- This line takes the exhaust of an etcher's turbopump to the back of the machine. Coordinates: y back from the chamber's axis, z up from the floor, all at x = 0.
- Upper end: the 40 × 37 mm tube end of a KF40 flange at y = 687, z = 792, pointing down.
- Lower end: the tube end of another KF40 flange at y = 980, z = 210, pointing forward.
- The vertical drop is set at y = 430, between a control box at x = −60 and a generator at x = 93. A cable bridge crosses at z = 716 from y = 318 to 614.
- A heater jacket, 62 mm outside, wraps the line from the top down to z = 300. A 40 mm pipe clamp holds it at y = 860.
- Flow: up to 100 sccm each of C4F8, SF6, oxygen and argon, 400 sccm in all, with polymer vapour. Vacuum inside.
- 30 lines yearly.

The route needs three bends: two of about 60° to step forward to the drop, and one of 90° to run out at the back. All lie in one plane and share a radius of 80 mm, twice the tube's diameter, so one mandrel and die make the whole line. The only welds are at the two flanges, and the bore has no elbows where polymer could collect.

The tube is 40 × 1.5 mm, which matches the flange ends for a butt weld and fits the clamp. It is 316L, passivated after welding, because fluorinated gases pass through it warm.

The 37 mm bore is wide enough. Over some 1.23 m it passes about 182 × 3.7⁴ / 123 = 277 L/s for each Torr of mean pressure. The 5.07 Torr L/s of process gas therefore needs only √(2 × 5.07 / 277) = 0.19 Torr at the pump's exhaust, if the pressure at the far end is well below that.

The slanting part passes under the cable bridge with its jacket on.

CAD program (OpenSCAD, mm):

```openscad
// Foreline.

$fn = 192;
eps = 0.01;

KF40 = [55, 41.2, 40, 37];  // KF flange: outside, recess, tube, bore
RING_WEB = 3.9;  // KF and ISO centring rings
BASE_BACK = 1000;
CHAMBER_Y = 235;
PUMP_Z = 1125;
SPOOL_Y = CHAMBER_Y + RING_WEB;
SPOOL_L = 102;
THROTTLE_T = 88;
THROTTLE_Y = SPOOL_Y + SPOOL_L + RING_WEB;
TURBO_Y = THROTTLE_Y + THROTTLE_T + RING_WEB;
EXHAUST_Y = 250;
EXHAUST_DROP = 175;
BACKING_L = 130;
FORELINE_Y = TURBO_Y + EXHAUST_Y;
FORELINE_TOP = PUMP_Z - EXHAUST_DROP - 2 * RING_WEB - BACKING_L;
WELD_FLANGE_L = 20;
FORELINE = [
    [0, FORELINE_Y, FORELINE_TOP - WELD_FLANGE_L],
    [0, FORELINE_Y, 670],
    [0, 430, 520],
    [0, 430, 210],
    [0, BASE_BACK - WELD_FLANGE_L, 210]
];
FORELINE_BEND = 80;

function unit(v) = v / norm(v);
function heading(v) = atan2(v.z, v.y);
function normal(h) = [0, -sin(h), cos(h)];

// Centres and headings of the sections through one bend, in the YZ plane.
function bend(a, b, c, radius) =
    let (
        u = unit(b - a),
        v = unit(c - b),
        turn = atan2(u.y * v.z - u.z * v.y, u * v),
        side = sign(turn),
        start = b - radius * tan(abs(turn) / 2) * u,
        centre = start + side * radius * normal(heading(u)),
        steps = ceil($fn * abs(turn) / 360)
    )
    [for (k = [0:steps])
        let (h = heading(u) + turn * k / steps)
        [centre - side * radius * normal(h), h]];

// Solid round bar along the points, longer by extra at both ends.
module bent_rod(points, d, radius, extra = 0) {
    last = len(points) - 1;
    first_dir = unit(points[1] - points[0]);
    last_dir = unit(points[last] - points[last - 1]);
    sections = concat(
        [[points[0] - extra * first_dir, heading(first_dir)]],
        [for (i = [1:last - 1])
            each bend(points[i - 1], points[i], points[i + 1], radius)],
        [[points[last] + extra * last_dir, heading(last_dir)]]
    );
    n = $fn;
    m = len(sections);

    polyhedron(
        points = [for (s = sections) for (j = [0:n - 1])
            let (a = 360 * j / n)
            s[0] + d / 2 * (cos(a) * [1, 0, 0] + sin(a) * normal(s[1]))],
        faces = concat(
            [[for (j = [n - 1:-1:0]) j]],
            [for (i = [0:m - 2]) for (j = [0:n - 1])
                let (k = (j + 1) % n)
                [i * n + j, i * n + k, (i + 1) * n + k, (i + 1) * n + j]],
            [[for (j = [0:n - 1]) (m - 1) * n + j]]
        ),
        convexity = 6
    );
}

// Straights and bends of one radius; the origin is the first point.
module bent_tube(points, d, bore, radius) {
    path = [for (point = points) point - points[0]];
    difference() {
        bent_rod(path, d, radius);
        bent_rod(path, bore, radius, eps);
    }
}

bent_tube(FORELINE, KF40[2], KF40[3], FORELINE_BEND);
```
